- Closes the rear of a 40 mm servo motor, carries the shaft's rear bearing and locates the encoder. 20,000 a year.
- Datum: the housing's rear end face, plus toward the encoder; angles from x.
- Housing: 40 mm square, R4, bore 36 JS6, relieved at 45 and 225 degrees for a passing key. An M2 screw tip reaches the bore at -3.4, x 5.8.
- Two M3 tie screws come through from the front on a 46 mm circle at 135 and 315 degrees; tips at +4.
- Bearing 15 x 5 mm, up to 0.12 narrower, rear face at +1.65. A flat plate clamps it with three M2 on a 20 mm circle at 90, 210 and 330 degrees.
- Encoder carrier: 35 mm pilot, standing at +1.5, two M3 on 29 mm at 120 and 285 degrees.
- Cap: gasket face at +4.5, two M2.5 on 40.6 mm at 149 and 326 degrees.
- Bearing load 33 N across, 65 N rearward. IP65.

Bearing, housing and encoder must share one axis, so one piece carries all three fits. I die-cast it in A380 with 2 degrees of draft and 0.4 mm of stock on the fits, turn the spigot first, then the bearing seat and the 35 mm recess true to it.

The spigot is 35.97 mm across and 3 mm long. Its groove, 1.4 mm wide, gives a 1 mm O-ring 22% squeeze. A 0.7 mm chamfer at its tip passes under the M2 screw.

The bearing seat is 15.01 mm, with its floor at -3.35, so a full-width ring stands 0.15 mm proud of the recess. One that is 0.12 narrower still stands 0.03 proud, and the plate always clamps the ring. In front, a 2.3 mm lip round a 12 mm hole backs it.

Between spigot and recess the web stays solid, 4.5 mm thick, which gives the plate's M2 screws their thread. All screw holes are tapped here, so nothing needs nuts.

The part in build123d (millimetres):

```python
"""Rear shield."""

import math
from build123d import *

FRAME = 40
CORNER_R = 4
RELIEF = 12.3  # from the middle to the walls of the two corner reliefs
RELIEF_R = 4.2  # leaves 7.7 round the mounting screw: an ISO 4762 M4, head 7.22 at most, on a spring washer
REAR_RELIEF_R = 6  # behind the housing only its key passes
RELIEF_EDGE_R = 1.5
HOLE_CIRCLE = 46  # 40 mm servo flange: two M4 on 46, pilot 30 h7 x 2.5
TIE_ANGLE = 135
LEAD_IN = 0.3
FLANGE_T = 6
CAST_STOCK = 0.4
CAST_R = 0.8
CAST_DRAFT = 2
HOUSING_L = 39
REAR_BORE = 36  # JS6
SPIGOT_L = 3
SPIGOT_LEAD = 0.5
SPIGOT_PLAY = 0.03
GROOVE_DEPTH = 0.78  # from the bore: 22% squeeze
GROOVE_W = 1.4
GROOVE_MID = 1.4  # from the joint face
REAR_AT = FLANGE_T + HOUSING_L
REAR_T = 4.5
REAR_GROOVE_MID = 1.2  # from the joint face
REAR_SPIGOT_LEAD = 0.7  # long and deep: it passes under the earth screw's tip
RECESS_D = 35  # pilot of the encoder carrier
RECESS_FLOOR = 1.5
REAR_BOSS_R = 9
REAR_LIP = 2.3
REAR_LIP_D = 12
BEARING_PINCH = 0.15  # the outer ring, which may be 0.12 narrower, stands this proud, so the retainer clamps it
RETAINER_CIRCLE = 20
RETAINER_ANGLES = (90, 210, 330)  # three M2 at their usual 0.2 N m, 500 to 670 N each
CAP_SCREW_CIRCLE = 40.6
CAP_SCREW_ANGLES = (149, 326)  # not quite opposite, so the cap fits one way only
REAR_BEARING = (6, 8.9, 15, 5)  # 696
SEAT_PLAY = 0.01  # H7
REAR_BEARING_AT = REAR_AT + RECESS_FLOOR + BEARING_PINCH - REAR_BEARING[3]
CARRIER_PITCH = 29
CARRIER_ANGLES = (120, 285)  # not opposite, so the encoder fits one way only


def polar(radius, angle):
    return radius * math.cos(math.radians(angle)), radius * math.sin(math.radians(angle))


def pair(circle, angle):
    """Two opposite places on a hole circle."""
    return [polar(circle / 2, angle), polar(circle / 2, angle + 180)]


def around(circle, angles):
    return [polar(circle / 2, angle) for angle in angles]


def drafted(outline, z, height, angle):
    """The outline extruded up from z, its sides leaning in by the draft angle."""
    with BuildPart() as prism:
        extrude(Pos(0, 0, z) * outline, amount=height, dir=(0, 0, 1))
        draft([f for f in prism.faces() if abs(f.normal_at().Z) < 0.1], Plane.XY.offset(z), angle)
    return prism.part


def half_section(*corners):
    """A face through (radius, z) corners, to revolve about z; a third number rounds its corner."""
    with BuildSketch(Plane.XZ) as section:
        with BuildLine():
            Polyline(*[corner[:2] for corner in corners], close=True)
        make_face()
        for r, z, rounding in (corner for corner in corners if len(corner) == 3):
            fillet(section.vertices().sort_by_distance((r, z, 0))[0], rounding)
    return section.sketch


def corner_reliefs(grow=0.0, radius=RELIEF_R):
    with BuildSketch() as reliefs:
        middle = RELIEF + grow + FRAME / 4
        with Locations((middle, middle), (-middle, -middle)):
            RectangleRounded(FRAME / 2, FRAME / 2, radius - grow)
    return reliefs.sketch


def frame_outline(grow=0.0, radius=REAR_RELIEF_R):
    """The square, relieved behind the two mounting holes."""
    reliefs = corner_reliefs(grow, radius)
    with BuildSketch() as outline:
        RectangleRounded(FRAME + 2 * grow, FRAME + 2 * grow, CORNER_R + grow)
        add(reliefs, mode=Mode.SUBTRACT)
        fillet([v for v in outline.vertices() if abs(abs(v.X + v.Y) - FRAME / 2 - RELIEF - 2 * grow) < 0.01], RELIEF_EDGE_R + grow)
    return outline.sketch


def spigot_profile(bore, face, way, groove=GROOVE_MID, lead=SPIGOT_LEAD, drop=LEAD_IN):
    """(radius, z) along a spigot with its O-ring groove, from the joint face to the tip."""
    r, root = (bore - SPIGOT_PLAY) / 2, bore / 2 - GROOVE_DEPTH
    near, far = groove - GROOVE_W / 2, groove + GROOVE_W / 2
    steps = [(r, 0), (r, near), (root, near), (root, far), (r, far), (r, SPIGOT_L - lead), (r - drop, SPIGOT_L)]
    return [(radius, face + way * z) for radius, z in steps]


def rear_shield_casting():
    seat_r, seat = REAR_BEARING[2] / 2 - CAST_STOCK, REAR_BEARING_AT - REAR_AT
    spigot_r, hole_r, recess_r = REAR_BORE / 2 + CAST_STOCK, REAR_LIP_D / 2 - CAST_STOCK, RECESS_D / 2 - CAST_STOCK
    nose, back, floor = seat - REAR_LIP, REAR_T + CAST_STOCK, RECESS_FLOOR + CAST_STOCK
    with BuildPart() as casting:
        add(drafted(frame_outline(), -CAST_STOCK, back + CAST_STOCK, CAST_DRAFT))
        revolve(half_section((0, nose), (REAR_BOSS_R - 0.2, nose), (REAR_BOSS_R, -SPIGOT_L, CAST_R), (spigot_r, -SPIGOT_L),
                             (spigot_r + 0.2, -CAST_STOCK, 0.6), (spigot_r + 0.85, -CAST_STOCK), (spigot_r + 0.85, 0), (0, 0)), Axis.Z)
        revolve(half_section((0, nose), (hole_r - 0.2, nose), (hole_r + 0.05, seat + CAST_STOCK), (seat_r - 0.3, seat + CAST_STOCK, CAST_R), (seat_r + 0.1, floor),
                             (recess_r - 0.25, floor, CAST_R), (recess_r + 0.1, back), (0, back)), Axis.Z, mode=Mode.SUBTRACT)
    return casting.part


def rear_shield_bore():
    """(radius, z) from the back face inward: the carrier's pilot, the bearing seat and its lip."""
    seat_r, seat, recess_r = (REAR_BEARING[2] + SEAT_PLAY) / 2, REAR_BEARING_AT - REAR_AT, RECESS_D / 2
    return [(recess_r + LEAD_IN, REAR_T), (recess_r, REAR_T - LEAD_IN), (recess_r, RECESS_FLOOR), (seat_r + LEAD_IN, RECESS_FLOOR), (seat_r, RECESS_FLOOR - LEAD_IN),
            (seat_r, seat), (REAR_LIP_D / 2, seat), (REAR_LIP_D / 2, seat - REAR_LIP - 1)]


def rear_spigot():
    return spigot_profile(REAR_BORE, 0, -1, REAR_GROOVE_MID, REAR_SPIGOT_LEAD, REAR_SPIGOT_LEAD)


bore, spigot = rear_shield_bore(), rear_spigot()
with BuildPart() as shield:
    add(rear_shield_casting())
    revolve(half_section((FRAME, 0), *spigot, (FRAME, -SPIGOT_L)), Axis.Z, mode=Mode.SUBTRACT)
    revolve(half_section((0, REAR_T + 1), (FRAME, REAR_T + 1), (FRAME, REAR_T), *bore, (0, bore[-1][1])), Axis.Z, mode=Mode.SUBTRACT)
    with Locations(*pair(HOLE_CIRCLE, TIE_ANGLE), *around(CARRIER_PITCH, CARRIER_ANGLES)):
        Hole(3 / 2)
    with Locations(*around(CAP_SCREW_CIRCLE, CAP_SCREW_ANGLES)):
        Hole(2.5 / 2)
    with Locations(*around(RETAINER_CIRCLE, RETAINER_ANGLES)):
        Hole(2 / 2, SPIGOT_L + CAST_R)

result = shield.part
```
